- Post at the nose of a small quadcopter. It holds the top plate above the bottom plate.
- Distance between the plates' faces: 33 mm.
- An M3 screw enters 7 mm from below and another enters 6 mm from above, both on the post's axis.
- A camera side plate stands with its edge 3.2 mm from that axis, over the full height.
- Tightening the screws also pinches the camera side plates, which are 0.1 mm taller than the gap.
- Flight load: at worst 33 N of battery load on one post, in compression. Crashes add side blows.
- It is in plain view beside the camera. Mass matters.
- Yearly need: 4,000.

A post with a thread in each end is a bar-turning job, and 6061-T6 turns and anodises well. The load is small, so plain strength does not call for a harder alloy.

The ends are 6 mm across, which leaves 0.2 mm to the camera plate and gives the plates a broad face to sit on. Each end keeps this size for 7 mm. Between them the post is waisted to 5 mm, with 3 mm coves, which saves about 0.4 g.

A 2.5 mm hole runs right through as the tapping drill, and M3 threads 9 mm deep leave at least 2 mm beyond either screw. The threads run just into the waist, where the wall is 1 mm. The section there is 12.6 mm2, so 33 N is under 3 MPa. The ends have 0.3 mm chamfers.

The model, in build123d:

```python
"""Nose standoff."""

import math
from build123d import *

NOSE_POST = 33
POST_D, POST_THREAD, POST_CHAMFER = 5, 9, 0.3
NOSE_POST_D, POST_LAND, POST_COVE = 6, 7, 3  # the nose standoffs are waisted between two lands
M3_CORE = 2.5
ON_FLOOR = (Align.CENTER, Align.CENTER, Align.MIN)


def standoff(length, d=POST_D):
    with BuildPart() as post:
        Cylinder(d / 2, length, align=ON_FLOOR)
        chamfer(post.edges().filter_by(GeomType.CIRCLE), POST_CHAMFER)
        Hole(M3_CORE / 2)
        with Locations((0, 0, 0), (0, 0, length - POST_THREAD)):
            Cylinder(1.5, POST_THREAD, align=ON_FLOOR, mode=Mode.SUBTRACT)  # M3
    return post.part


def cove_run():
    """Length of the cove from a nose standoff's land down to its waist."""
    return math.sqrt(POST_COVE ** 2 - (POST_COVE - (NOSE_POST_D - POST_D) / 2) ** 2)


plain = standoff(NOSE_POST, NOSE_POST_D)
with BuildPart() as post:
    add(plain)
    with BuildSketch(Plane.XZ):
        with Locations((POST_D / 2 + POST_COVE, NOSE_POST / 2)):
            SlotCenterToCenter(NOSE_POST - 2 * (POST_LAND + cove_run()), 2 * POST_COVE, rotation=90)
    revolve(axis=Axis.Z, mode=Mode.SUBTRACT)

result = post.part
```
